Each robot needs two covers, 600 a year, to keep dust off the toothed belts on the left and right of its forearm, and fingers out of them. From the front pulley's axis on the flat side face, the motor pulley, 42 mm across, sits 165 mm back on one side and 240 on the other, shafts rise 30 mm, and a bore of 112 mm surrounds the front axis. The face is 142 mm high with a round front end, has a gasket 0.8 mm thick when pressed, and offers twelve M4 threads: at 0, 95, 190 and 285 back, 64.5 above and below; at 317.5 back, 30 above and below; and at a radius of 64.5, 30° above and below straight ahead.

The two belts differ in length, but the face is the same above and below its middle line. One cover long enough for the 240 mm drive therefore fits both sides, and one pattern serves all 600.

It is 395 mm long and 142 wide. Inside, it is 31 mm deep; with the gasket that leaves 1.8 mm over the shaft ends. A 4 mm roof brings it to 35 mm. The land round the rim is 13 mm wide, so it seals just outside the 112 mm bore.

The screws clamp a 7 mm rim, and their heads sink into counterbores cut in the sloping sides.

Bent sheet would need welded corners round this outline. A356 sand-casts as a shell over a standing core, with draft on every wall, and only the rim is faced and the holes drilled.

The part in build123d (millimetres):

```python
"""Belt cover. The origin lies on the front pulley's axis, in the faced rim, 0.8 mm out from the side face; x points forward and z outward."""

import math
from functools import cache
from typing import NamedTuple
from build123d import *

PITCH = {3: 0.5, 4: 0.7, 5: 0.8, 6: 1, 8: 1.25, 10: 1.5, 12: 1.75, 16: 2, 20: 2.5}
TAP_DRILL = {3: 2.5, 4: 3.3, 5: 4.2, 6: 5, 8: 6.8, 10: 8.5, 12: 10.2, 16: 14, 20: 17.5}
CLEARANCE = {3: 3.4, 4: 4.5, 5: 5.5, 6: 6.6, 8: 9, 10: 11, 12: 13.5, 16: 18}
COUNTERBORE = {3: 6.5, 4: 8, 5: 10, 6: 11, 8: 15, 10: 18, 12: 20, 16: 36}
RIM_STOCK = 2
RIM_PARTING = Plane.XY.offset(-RIM_STOCK)
UP = (Align.CENTER, Align.CENTER, Align.MIN)


def polar(radius, angle, centre=(0, 0)):
    return centre[0] + radius * math.cos(math.radians(angle)), centre[1] + radius * math.sin(math.radians(angle))


def grid(xs, ys):
    return tuple((x, y) for x in xs for y in ys)


class Bolts(NamedTuple):
    """A pattern of screws. The seat is the face with the threads, and looks toward the heads."""
    m: int
    length: float
    grip: float
    points: tuple = ((0, 0),)
    seat: Plane = Plane.XY
    through: float = 0  # the wall, if it is tapped right through
    fine: float = 0  # the pitch, if it isn't the coarse one

    @property
    def pitch(self):
        return self.fine or PITCH[self.m]

    @property
    def drill(self):
        return self.m - self.fine if self.fine else TAP_DRILL[self.m]

    @property
    def thread(self):
        return self.through or math.ceil(self.length - self.grip + 1.5 * self.pitch)

    @property
    def depth(self):
        return self.through or self.thread + math.ceil(2 * self.pitch)

    def on(self, seat):
        return self._replace(seat=seat)


GASKET_GAP = 0.8
COVER_WALL = 4
COVER_RADIUS, COVER_REAR, COVER_CORNER, COVER_RIM, COVER_HEIGHT, COVER_BEVEL, COVER_LAND = 71, -324, 26, 7, 35, 37, 13
COVER_BOLTS = Bolts(4, 16, 7 + GASKET_GAP, grid((-285, -190, -95, 0), (-64.5, 64.5)) + grid((-317.5,), (-30, 30)) + tuple(polar(64.5, angle) for angle in (-30, 30)))


def hull(*circles, grow=0):
    """The outline drawn tight round circles (x, y, r), given anticlockwise."""
    pairs = list(zip(circles, circles[1:] + circles[:1]))
    normals = [math.degrees(math.atan2(b[1] - a[1], b[0] - a[0]) - math.acos((a[2] - b[2]) / math.dist(a[:2], b[:2]))) for a, b in pairs]
    with BuildSketch() as outline:
        with BuildLine():
            for k, (a, b) in enumerate(pairs):
                CenterArc(a[:2], a[2] + grow, normals[k - 1], (normals[k] - normals[k - 1]) % 360)
                Line(polar(a[2] + grow, normals[k], a), polar(b[2] + grow, normals[k], b))
        make_face()
    return outline.sketch


def rod(d, start, end, plane=Plane.XY, points=((0, 0),), mode=Mode.ADD):
    with Locations(*[plane.location * Pos(x, y, start) for x, y in points]):
        Cylinder(d / 2, end - start, align=UP, mode=mode)


def cleared(bolts, sunk=0):
    """Clearance holes through the grip, and counterbores so far above it."""
    rod(CLEARANCE[bolts.m], 0, bolts.grip, bolts.seat, bolts.points, Mode.SUBTRACT)
    if sunk:
        rod(COUNTERBORE[bolts.m], bolts.grip, bolts.grip + sunk, bolts.seat, bolts.points, Mode.SUBTRACT)


def cover_outline(inset=0):
    x, y = COVER_REAR + COVER_CORNER, COVER_RADIUS - COVER_CORNER
    return hull((0, 0, COVER_RADIUS), (x, y, COVER_CORNER), (x, -y, COVER_CORNER), grow=-inset)


@cache
def belt_cover_skin():
    with BuildPart() as skin:
        extrude(RIM_PARTING.location * cover_outline(), COVER_RIM + RIM_STOCK, taper=2)
        extrude(skin.faces().sort_by(Axis.Z)[-1], COVER_HEIGHT - COVER_RIM, taper=COVER_BEVEL)
        fillet(skin.faces().sort_by(Axis.Z)[-1].edges(), 4)
    return skin.part


@cache
def belt_cover_core():
    with BuildPart() as core:
        extrude(RIM_PARTING.location * cover_outline(COVER_LAND), 18 + RIM_STOCK, taper=3)
        extrude(core.faces().sort_by(Axis.Z)[-1], COVER_HEIGHT - COVER_WALL - 18, taper=COVER_BEVEL - 4)
        fillet(core.faces().sort_by(Axis.Z)[-1].edges(), 3)
    return core.part


with BuildPart() as cover:
    add(belt_cover_skin())
    add(belt_cover_core(), mode=Mode.SUBTRACT)
    split(bisect_by=Plane.XY)
    cleared(COVER_BOLTS.on(Plane.XY.offset(-GASKET_GAP)), 14)

result = cover.part
```
